Outer housing of a dial thermometer on a ceramic grill lid. Heights run outward along the lid hole's axis, from the lid's highest point.

- Bed on the glaze: radius 210 mm up and down, 450 mm across, highest point 5 mm below the 9 mm hole.
- Seat the fixing bolt's head, one way round only, at 1.3 mm: D-shaped, Ø13, flat 5 mm below the axis, 2.2 mm thick, M8 shank.
- Enclose the instrument: body Ø73, floor at 2.8 mm with a central hollow to 3.5 mm (Ø17 at its top, Ø19 at its mouth), rim Ø80 from 14.7 to 22.5 mm.
- Leave screwdriver access to a Ø7 adjuster 19.5 mm above the axis, which reaches back to 0.7 mm.
- Bolt pull 1560 N at most; resist a 1.5 N m twist.
- Rain must not collect round the instrument. Up to 190 °C.
- At most 105 mm across, 35 mm proud, 100 g.
- 20,000 a year.

The bolt pulls at the middle, but the twist is best resisted at the rim, so both must touch the lid. The rear edge is cut to the dome and beds first. A foot, Ø16.6 and hollowed to the same dome, waits 0.1 mm clear. The 1.5 mm floor springs that far at about 120 N (estimated stiffness 1200 N/mm), which gives 120 × 0.3 × 0.045 = 1.6 N m at the edge. Further pull goes through the foot.

It is die-cast in aluminium A380 and powder coated. At about 29 cm³ it weighs 78 g; zinc would be near 190 g. The skirt is 2.3 mm thick and flares by 8°; mouth and cup have 3° draft.

The D-shaped socket has 0.2 mm of play, in a pad that rises into the instrument's hollow. An Ø11 hole admits the screwdriver and an Ø3 hole drains the cup into the space behind the floor. The rear edge beds on the glaze all along the bottom, so an unbroken edge would hold water there about 8 mm deep, which would then back up into the cup. A notch at its lowest point, 6 mm wide and 3 mm high, lets the rain out. A flat at the top of the rear edge takes the gate.

The model, in CadQuery:

```python
"""Surround.

z runs outward from the front of the instrument's rim, 22.5 mm above the lid's highest point; +y is up.
"""

from math import radians, sqrt, tan
import cadquery as cq

DIAL_T = 0.6
DIAL_Z = -16
MODULE = 0.5
PLATE_TEETH, PLATE_T = 60, 0.5
CROWN_H = 0.8
PINION_TEETH = 18
WAVE_H = 1.3
SCREW_Y = MODULE * (PLATE_TEETH + PINION_TEETH) / 2
PLATE_Z = DIAL_Z - DIAL_T - CROWN_H - PLATE_T
CASE_T = 0.5
BOSS_H = 0.7
FLOOR_Z = PLATE_Z - WAVE_H
HEAD_D, HEAD_FLAT, HEAD_H = 13, 5, 2.2  # the flat lets it into the surround one way only
HEAD_Z = FLOOR_Z + BOSS_H - CASE_T
FRONT_D, FRONT_Z, FRONT_R, MOUTH_D, FLARE = 85, -2.2, 0.8, 81.3, 8
LID_R_UP, LID_R_ACROSS, LID_Y, LID_Z = 210, 450, -5, -22.5  # the dome on which the rear edge beds, and its crown
WALL, WEB, DRAFT, CAST_R = 2.3, 2, 3, 0.8
LEDGE_Z, CUP_D, BACK_T = -8.3, 74.8, 1.5  # inner cup round the case; its floor gives like a spring
FOOT_D, FOOT_H = 16.6, 0.6  # boss behind the floor, hollowed to the dome: it bears all round the hole in the lid
FOOT_GAP = 0.1  # the rear edge beds first; the floor then springs this far, until the foot stands on the lid
PAD_D, PAD_H, KEY_PLAY, THREAD_HOLE, ACCESS_D = 16.6, 0.9, 0.2, 8.4, 11
DRAIN_D, DRAIN_Y = 3, -34  # lets rain out of the cup
NOTCH_W, NOTCH_H, NOTCH_Z = 6, 3.1, -26.6  # lets it out from behind the floor; starts just behind the rear edge's lowest point
LAND_Z = -28.4  # a flat at the top of the rear edge takes the gate
BACK_Z = LID_Z + FOOT_GAP + FOOT_H
FOOT_Z = LID_Z + FOOT_GAP - (FOOT_D / 2 - LID_Y) ** 2 / (2 * LID_R_UP)


def d_section(workplane, d, flat):
    """A circle with one flat, which faces -y."""
    x = sqrt((d / 2) ** 2 - flat ** 2)
    return workplane.moveTo(x, -flat).threePointArc((0, d / 2), (-x, -flat)).close()


def lid_face():
    """A sector of the dome that shapes the surround's rear edge and foot."""
    axis_z, arc = LID_Z - LID_R_ACROSS, 30
    return (
        cq.Workplane("YZ")
        .moveTo(LID_Y, LID_Z - LID_R_UP)
        .circle(LID_R_UP)
        .revolve(arc, (0, axis_z, 0), (1, axis_z, 0))
        .rotate((0, 0, axis_z), (0, 1, axis_z), -arc / 2)
    )


def lid_foot():
    """The boss with which the surround's floor stands on the dome."""
    height = BACK_Z - FOOT_Z
    cone = cq.Solid.makeCone(
        FOOT_D / 2 - height, FOOT_D / 2 + height, 2 * height, pnt=cq.Vector(0, 0, BACK_Z - 2 * height)
    )
    return cq.Workplane(obj=cone).cut(lid_face().translate((0, 0, FOOT_GAP)))


def outside(z):
    return FRONT_D / 2 + (FRONT_Z - z) * tan(radians(FLARE))

def drafted(r, depth):
    return r - depth * tan(radians(DRAFT))

floor_z, groove_z = BACK_Z + BACK_T, LEDGE_Z - WEB
cup_r = drafted(CUP_D / 2, LEDGE_Z - floor_z)
section = (
    cq.Sketch()
    .polygon([
        (0, BACK_Z), (drafted(cup_r + WEB, BACK_T), BACK_Z), (drafted(CUP_D / 2 + WEB, WEB), groove_z),
        (outside(groove_z) - WALL, groove_z), (outside(LAND_Z) - WALL, LAND_Z), (outside(LAND_Z), LAND_Z),
        (FRONT_D / 2, FRONT_Z), (MOUTH_D / 2, FRONT_Z), (drafted(MOUTH_D / 2, FRONT_Z - LEDGE_Z), LEDGE_Z),
        (CUP_D / 2, LEDGE_Z), (cup_r, floor_z), (PAD_D / 2 + PAD_H, floor_z), (PAD_D / 2, floor_z + PAD_H),
        (0, floor_z + PAD_H), (0, BACK_Z),
    ])
    .vertices(cq.selectors.BoxSelector((1, LAND_Z + 1, -1), (FRONT_D, FRONT_Z - 1, 1)))
    .fillet(CAST_R)
    .reset()
    .vertices(">Y")
    .fillet(FRONT_R)
    .reset()
)

# socket that keys the fixing bolt's head
socket = d_section(
    cq.Workplane("XY", origin=(0, 0, HEAD_Z - HEAD_H)), HEAD_D + 2 * KEY_PLAY, HEAD_FLAT + KEY_PLAY
).extrude(HEAD_H, taper=-DRAFT)

# hole for the thread
thread_hole = (
    cq.Workplane("XY", origin=(0, 0, FOOT_Z))
    .circle(THREAD_HOLE / 2)
    .extrude(floor_z - FOOT_Z, taper=-DRAFT)
)

# holes for the adjuster and rain
floor_holes = (
    cq.Workplane("XY", origin=(0, 0, BACK_Z))
    .moveTo(0, SCREW_Y)
    .circle(ACCESS_D / 2)
    .moveTo(0, DRAIN_Y)
    .circle(DRAIN_D / 2)
    .extrude(BACK_T, taper=-DRAFT)
)

# notch in the rear edge for rain
notch = (
    cq.Workplane("XY", origin=(0, 0, NOTCH_Z))
    .moveTo(0, -outside(NOTCH_Z))
    .rect(NOTCH_W, 4 * WALL)
    .extrude(NOTCH_H, taper=DRAFT)
)

surround = (
    cq.Workplane("XZ")
    .placeSketch(section)
    .revolve(360, (0, 0, 0), (0, 1, 0))
    .cut(lid_face())
    .union(lid_foot())
    .cut(socket)
    .cut(thread_hole)
    .cut(floor_holes)
    .cut(notch)
)

result = surround
```
